- Hand knob for the ball valve between a drying oven's chamber and its pump. It turns a quarter turn and should show at a glance whether the valve is open.
- The valve's inlet pipe comes from straight above.
- Neighbour: a knurled brass bush, 14 mm in diameter and 17.5 mm long, held fast in the knob. Its rear end is the datum, 38 mm in front of the panel.
- The bush's M4 set screw lies 6 mm in front of the datum. It points straight up with the valve shut, and must go in and be tightened after the knob is on.
- Torque: up to 0.6 N·m.
- Room: a 46 mm knob has its axis 77 mm below; the oven's door begins 63 mm to the right.
- Wiped with ethanol; the panel gets warm, about 45 °C.
- 1,500 a year.

A wing shows the valve's state by its direction: across when shut, upright and in line with the inlet pipe when open. At its rear edge it is 52 mm long and 12 mm wide, over a 32 mm hub. Two fingers about 40 mm apart need 0.6 N·m / 0.04 m = 15 N each.

The knob is injection moulded in ABS round the brass bush, which takes the set screw's thread so that the plastic need not.

It is a hollow cap 20 mm high with 2.5 mm walls, since a solid wing would sink as it cools. A boss with a wall of about 2 mm surrounds the bush, and the front closes over its end. Outside and hollow have 3° of draft, and the front edge is rounded by 2 mm for the fingers.

A 4.5 mm hole through skirt and boss lets the M4 screw and its key reach the bush. A side core in the mould forms it and holds the bush at the right angle.

CAD program (CadQuery, mm):

```python
"""Vacuum knob."""

import math

import cadquery as cq

KNOB_D, KNOB_H, KNOB_WALL, WING_HUB, WING_L = 46, 20, 2.5, 32, 52
KNOB_BUSH_D, KNOB_BUSH_L, SET_SCREW_Z, KEY_HOLE = 14, KNOB_H - KNOB_WALL, 6, 4.5


def knob(outside, hollow):
    """A hollow cap with a boss round the bush."""
    ceiling = KNOB_BUSH_L
    boss = cq.Solid.makeCone(KNOB_BUSH_D / 2 + 2, KNOB_BUSH_D / 2 + 2.2, ceiling)
    bush = cq.Workplane("XY").circle(KNOB_BUSH_D / 2).extrude(ceiling)
    return (
        outside.extrude(KNOB_H, taper=3)
        .faces(">Z")
        .edges()
        .fillet(2)
        .cut(hollow.extrude(ceiling, taper=3))
        .union(boss)
        .edges()
        .filter(lambda e: abs(e.Center().z - ceiling) < 0.1)
        .fillet(0.7)
        .cut(bush)
    )


def wing():
    """A round hub with a slot-shaped wing, blended by 6 mm arcs."""
    hub, r, blend = WING_HUB / 2, 6, 6
    tip = WING_L / 2
    end = tip - r
    # where the blends touch the wing (x) and the hub (hx, hy)
    x = math.sqrt((hub + blend) ** 2 - (r + blend) ** 2)
    hx, hy = x * hub / (hub + blend), (r + blend) * hub / (hub + blend)
    return (
        cq.Workplane("XY")
        .moveTo(x, -r)
        .lineTo(end, -r)
        .threePointArc((tip, 0), (end, r))
        .lineTo(x, r)
        .tangentArcPoint((hx, hy), relative=False)
        .threePointArc((0, hub), (-hx, hy))
        .tangentArcPoint((-x, r), relative=False)
        .lineTo(-end, r)
        .threePointArc((-tip, 0), (-end, -r))
        .lineTo(-x, -r)
        .tangentArcPoint((-hx, -hy), relative=False)
        .threePointArc((0, -hub), (hx, -hy))
        .tangentArcPoint((x, -r), relative=False)
        .close()
    )


def vacuum_cap():
    return knob(wing(), wing().offset2D(-KNOB_WALL))


part = vacuum_cap()
d = KEY_HOLE

set_screw = (
    cq.Workplane("XZ", origin=(0, 0, SET_SCREW_Z)).circle(d / 2).extrude(-KNOB_D)
)

result = part.cut(set_screw)
```
